An underwater vehicle hangs by a 4 mm tether, which is wound three and a half turns round a fixed drum. The drum stands in a round well, and we need the lid that keeps the turns in.

From the drum's axis: the drum is 22 mm in diameter and level with the rim of the well, which is 34 mm across. A pilot, 12 mm in diameter and 1.5 mm high, stands on the drum. An M5 bolt runs through the middle, and its head sits in a pressure cap 20 mm in diameter on top of your piece.

Full pull on the tether is 270 N, but it acts across the drum; the lid only stops a turn from climbing out. Fresh and salt water, opened by hand now and then. Two a year.

With two a year and only light load from the turns, a printed PETG disc is enough. It can't corrode.

The disc is 40 mm in diameter, so it reaches 3 mm beyond the well all round and no turn can climb out. It is 3 mm thick.

A recess of 12.3 mm centres it on the pilot. The recess is 1.75 mm deep for a 1.5 mm pilot, so the disc always seats on the drum and not on the pilot's tip. That leaves 1.25 mm of plastic over the pilot, but the bolt's force doesn't rest there: it passes through the full-thickness ring between the recess and the cap's edge, straight into the drum.

It prints with the recess upward, without support. Both rims have a 0.5 mm chamfer.

The model, in OpenSCAD:

```openscad
// Drum flange.

$fn = 96;

eps = 0.01;

DRUM_BOLT_CLEAR = 5.5;  // clearance drill for M5
CHAMFER = 0.5;
DRUM_PILOT = 12;
DRUM_PILOT_L = 1.5;
DRUM_FLANGE_D = 40;  // shuts the well
DRUM_FLANGE_T = 3;

module chamfered_disc(d, t, c) {
    hull() {
        cylinder(h = t, d = d - 2 * c);
        translate([0, 0, c])
            cylinder(h = t - 2 * c, d = d);
    }
}

module flange() {
    difference() {
        chamfered_disc(DRUM_FLANGE_D, DRUM_FLANGE_T, CHAMFER);

        // pilot recess
        translate([0, 0, -eps])
            cylinder(h = DRUM_PILOT_L + 0.25 + eps, r = DRUM_PILOT / 2 + 0.15);

        // bolt hole
        translate([0, 0, -eps])
            cylinder(h = DRUM_FLANGE_T + 2 * eps, d = DRUM_BOLT_CLEAR);
    }
}

flange();
```
